On a patient lift, two profile rails guide the carriage along two thin steel uprights. A strip between each rail and its upright must give the rail a true seat.

- Upright: tube 40 wide with 2 mm wall and 5 mm corner radii; the strip is welded to its front. It has 5.5 mm holes behind the rail's screws.
- Rail: 20 wide and 740 long, centred on the upright, with twelve M5 x 16 screws at 60 mm pitch. The heads bear 9 mm above the seat.
- Runner: 44 wide; its underside passes 4.6 mm above the seat.
- Load: a runner pulls away from the upright, or presses on it, with up to 3 kN.
- Both rails must lie in one plane and run parallel after all welding is done.

Quantity: 120 a year.

The tube's 2 mm wall would hold only two and a half turns of an M5 thread. A strip of S235 flat bar, 25 x 8, sawn to 740 mm, gives the screws enough steel and welds to the upright.

Welding distorts the uprights, so a seat finished beforehand would be lost. The bar is welded on plain. Both seats, their shoulders and the threads are then cut in one set-up, which puts both rails in one plane. These faces are kept free of paint.

Cutting takes 2 mm off and leaves 6 mm under the rail, or seven and a half turns of thread. The screws reach 7 mm below the seat, so their tips enter the holes in the tube.

A 4 mm wide shoulder remains along one side, and the rail is pushed against it to lie straight. It stands 2 mm high, so the runner clears it by 2.6 mm. The strip sits off centre to make room for the shoulder, but stays on the flat of the tube.

CAD program (build123d, mm):

```python
"""Rail strip, drawn in its place: x = 0 is the middle of the upright, y = 0 its front face with the rail towards -y, and z counts from the floor. Is welded on the front of an upright. Both seats, their shoulders and the threads are then cut in one set-up, and are kept free of paint."""

from collections import namedtuple
from build123d import *

RIGHT, LEFT = SIDES = (-1, 1)
RAIL_STRIP_W, RAIL_STRIP_T, RAIL_SEAT_T = 25, 8, 6
Rail = namedtuple("Rail", "width height waist hole head sink top gap block_w block_l along across thread deep length holes")
LIFT_RAIL = Rail(20, 17.5, 14.6, 6, 9.5, 8.5, 30, 4.6, 44, 77.5, 36, 32, 5, 6, 740, 12)  # size 20
RAIL_PITCH, LIFT_RAIL_Z = 60, 952
DOWN = (Align.CENTER, Align.CENTER, Align.MAX)
Y = Vector(0, 1, 0)


def facing(point, way):
    """A place whose z points out of a face; holes and screws go in along its -z."""
    return Location(Plane(point, z_dir=way))


def drill(places, d, depth):
    with Locations(*places):
        Cylinder(d / 2, depth, align=DOWN, mode=Mode.SUBTRACT)


def block(xs, ys, zs, mode=Mode.ADD):
    with Locations((min(xs), min(ys), min(zs))):
        Box(*(abs(b - a) for a, b in (xs, ys, zs)), align=Align.MIN, mode=mode)


def rail_holes(rail):
    return [(k - (rail.holes - 1) / 2) * RAIL_PITCH for k in range(rail.holes)]


RAIL_STRIP_X = (-LIFT_RAIL.width / 2 - 1, RAIL_STRIP_W - LIFT_RAIL.width / 2 - 1)

ends = [LIFT_RAIL_Z + s * LIFT_RAIL.length / 2 for s in SIDES]
with BuildPart() as strip:
    block(RAIL_STRIP_X, (-RAIL_STRIP_T, 0), ends)
    block((RAIL_STRIP_X[0], LIFT_RAIL.width / 2), (-RAIL_STRIP_T, -RAIL_SEAT_T), ends, Mode.SUBTRACT)
    drill([facing((0, -RAIL_SEAT_T, LIFT_RAIL_Z + z), -Y) for z in rail_holes(LIFT_RAIL)], 5, RAIL_SEAT_T)  # M5

result = strip.part
```
